- Joins one swivel caster to the floor plate of an indoor delivery robot. Four a robot, 3,200 a year, the same piece at every corner.
- Datum: the caster's swivel axis, at the floor plate's top face.
- Caster: 60 x 60 plate with four M6 clearance holes on 45 x 45, its top face 52 mm above the datum. The wheel sweeps a radius of 53.5 mm and passes through an opening of 58 mm radius in the floor plate.
- Floor plate: 6 mm steel that can be tapped, free from 58 to 109 mm inboard of the axis.
- A rubber mount for the body skirt, with an M4 stud, stands 39 mm outboard on the axis line.
- At the front corners a sensor bracket sits on top, with two M4 screws 36 mm inboard and 28 apart.
- Load: up to 300 N upward from the wheel, when a hard stop lifts the rear casters, 20 mm off the axis in any direction.

The caster's plate sits higher than the floor plate, and the wheel needs the space between, so the piece has to stand beside the caster and reach over it. A Z of 6 mm steel does that with two bends and no weld. The upright's face is 58 mm from the axis, over 4 mm clear of the wheel.

With the wheel trailing outward, the load acts 81 mm from the middle of the upright: 300 × 81 = 24.3 N m. On a section 72 wide and 6 thick that is 56 N/mm². The foot is stressed more: across the screw holes nearer the upright, 100 mm from the load, 30 N m on a section 72 − 2 × 6.6 = 58.8 wide makes 85 N/mm². S235 yields at 235, which leaves plenty for knocks at sills. The foot reaches 105 mm inboard and takes four M6. As the bridge tips about its toe, the row nearer the upright carries about 660 N a screw.

The top is tapped for the caster's M6 and for the M4 of mount and sensor bracket, so nobody has to hold nuts. Beyond the caster's screws it tapers to the skirt mount. It is symmetrical fore and aft, so one piece, turned round, fits both sides.

CAD program (build123d, mm):

```python
"""Caster bridge. Stands on the floor plate inboard of a caster and reaches out over it; its tip carries the skirt, and the front pair the lidar."""

from build123d import *

PLATE = 6
PLATE_BEND = 8
FLOOR_Z = 31
FLOOR_TOP = FLOOR_Z + PLATE
CASTER_TOP = 89
CASTER_BOLTS = 45
CASTER_ROOM = 58
BRIDGE_W, BRIDGE_FOOT, BRIDGE_SCREW, BRIDGE_SEAT = 72, 41, 39, (-36, 14)
CLEAR = {3: 3.4, 4: 4.5, 5: 5.5, 6: 6.6, 8: 9}
SIDES = (1, -1)


def mirrored(*points):
    """Points and their images in both axes."""
    return sorted({(i * x, j * y) for x, y in points for i in SIDES for j in SIDES})


def polygon(plane, points, radii=0):
    """A closed outline with one radius, or one for each corner."""
    radii = radii if isinstance(radii, (list, tuple)) else [radii] * len(points)
    with BuildSketch(plane) as outline:
        with BuildLine():
            Polyline(*points, close=True)
        make_face()
        for point, r in zip(points, radii):
            if r:
                fillet(outline.vertices().sort_by_distance(Vector(point))[0], r)
    face = outline.sketch.face()
    return face if face.normal_at().dot(plane.z_dir) > 0 else -face


def offset_line(points, by):
    """An open polyline moved to its left."""
    points = [Vector(p) for p in points]
    normals = [Vector(a.Y - b.Y, b.X - a.X).normalized() for a, b in zip(points, points[1:])]
    pairs = zip([normals[0], *normals], [*normals, normals[-1]])
    return [tuple(p + (m + n) * (by / (1 + m.dot(n))))[:2] for p, (m, n) in zip(points, pairs)]


def folded(plane, points, t, r=None):
    """Section of bent sheet: one face runs through the points, the metal lies to their left."""
    inner = r if isinstance(r, (list, tuple)) else [r or t] * (len(points) - 2)
    lefts = [(b[0] - a[0]) * (c[1] - b[1]) > (b[1] - a[1]) * (c[0] - b[0]) for a, b, c in zip(points, points[1:], points[2:])]
    near = [0, *(k + t * left for k, left in zip(inner, lefts)), 0]
    far = [0, *(k + t * (not left) for k, left in zip(inner, lefts)), 0]
    return polygon(plane, [*points, *offset_line(points, t)[::-1]], near + far[::-1])


def holes(plane, d, points):
    with BuildSketch(plane) as circles:
        with Locations(*points):
            Circle(d / 2)
    return circles.sketch


def pattern(pitch, at=(0, 0)):
    """Four holes on a rectangle."""
    return [(at[0] + x, at[1] + y) for x, y in mirrored((pitch[0] / 2, pitch[1] / 2))]


BRIDGE_FEET = [(-CASTER_ROOM - PLATE - x, j * (BRIDGE_W / 2 - 12)) for x in (16, BRIDGE_FOOT - 9) for j in SIDES]
BRIDGE_SEATS = [(BRIDGE_SEAT[0], j * BRIDGE_SEAT[1]) for j in SIDES]

height, toe, tip, half = CASTER_TOP - FLOOR_TOP, -CASTER_ROOM - PLATE - BRIDGE_FOOT, BRIDGE_SCREW + 9, BRIDGE_W / 2
top = ((toe, half), (CASTER_BOLTS / 2 + 8, half), (tip, 9))
with BuildPart() as bridge:
    extrude(folded(Plane.XZ, ((toe, 0), (-CASTER_ROOM, 0), (-CASTER_ROOM, height), (tip, height)), PLATE, PLATE_BEND), half, both=True)
    extrude(polygon(Plane.XY, [*top, *((x, -y) for x, y in top[::-1])], 6), height + PLATE, mode=Mode.INTERSECT)
    for d, points in ((CLEAR[6], BRIDGE_FEET), (6, pattern((CASTER_BOLTS, CASTER_BOLTS))), (4, [(BRIDGE_SCREW, 0), *BRIDGE_SEATS])):
        extrude(holes(Plane.XY, d, points), height + PLATE, mode=Mode.SUBTRACT)

result = bridge.part
```
